- Clamps all the inner rings on the shaft of a 40,000 rpm spindle, with about 3,500 N
- Datum: rear face of the last bearing, positive toward the shaft's end
- Bearing: inner ring 15 to 19.2 mm across, to be clamped; outer ring from 23.8 mm, not to be touched
- Shaft: 15.003 mm ground journal to 2.5, relief to 4.5, M14 × 1 thread to 12.5
- Two bearing pairs may each be 0.5 mm narrow, so the nut may have to go 1 mm further
- A drive part, 14 mm across, seats on the shaft's end at 12.5
- Housing: 22 mm bore from 5 on; dry air needs at least 26 mm² round the nut
- No thread can be ground, yet the nut must run true
- 1,500 a year

A thread that isn't ground cannot centre a nut well enough for 40,000 rpm. The front of this one is therefore a plain 15.013 mm bore that fits the ground journal with 0.01 mm of play. It is 3.9 mm deep, so the nut can move 1.4 mm further before its thread meets the journal's end, more than narrow bearings ask.

The 6.1 mm of thread behind it engages for 5.5 mm. At 10 N m it clamps with about 10,000 / (0.2 × 14) = 3,570 N.

Face, bore and thread are cut in one holding from 42CrMo4 bar already tempered to about 30 HRC. Quenching afterwards could pull them out of line. At 19 mm outside, the nut touches only the inner ring and leaves 97 mm² for air. Two flats at the rear, 17 mm across, take the spanner.

CAD program (build123d, mm):

```python
"""Lock nut."""

from build123d import *

EDGE = 0.2
CLOSE = 0.005
REAR_BORE = 15
PAIR_LOSS = 0.5  # ISO 492 class 4: a matched pair may be so much narrower
STEP_ROOM = PAIR_LOSS + 0.2  # between a clamped pair and what must not stop its clamp
REAR_JOURNAL = REAR_BORE + 0.003
LOCK_PILOT_L = 2.5
LOCK_THREAD = 14
REAR_ABUTMENT_D = 19
LOCK_L, LOCK_AF, LOCK_FLAT_L = 10, 17, 4
LOCK_BORE, LOCK_BORE_L = REAR_JOURNAL + 2 * CLOSE, LOCK_PILOT_L + 2 * STEP_ROOM


def section(*corners):
    """The half section of a round piece, from (diameter, z) corners."""
    with BuildSketch(Plane.XZ) as sketch:
        with BuildLine():
            Polyline([(d / 2, z) for d, z in corners], close=True)
        make_face()
    return sketch.sketch


def land(d, start, end, front=0, back=0):
    """The corners of one diameter with its chamfers; negative chamfers open a bore."""
    first = [(d - 2 * front, start), (d, start + abs(front))] if front else [(d, start)]
    last = [(d, end - abs(back)), (d - 2 * back, end)] if back else [(d, end)]
    return first + last


def to_axis(corners):
    """The half section between an outline and the axis."""
    return section((0, corners[0][1]), *corners, (0, corners[-1][1]))


with BuildPart() as nut:
    revolve(to_axis(land(REAR_ABUTMENT_D, 0, LOCK_L, front=EDGE)), Axis.Z)
    revolve(to_axis(land(LOCK_BORE, 0, LOCK_BORE_L, front=-EDGE) + land(LOCK_THREAD, LOCK_BORE_L, LOCK_L)), Axis.Z, mode=Mode.SUBTRACT)
    with Locations((0, 0, LOCK_L - LOCK_FLAT_L / 2)), PolarLocations(REAR_ABUTMENT_D / 2, 2, 90):
        Box(REAR_ABUTMENT_D - LOCK_AF, REAR_ABUTMENT_D, LOCK_FLAT_L, mode=Mode.SUBTRACT)

result = nut.part
```
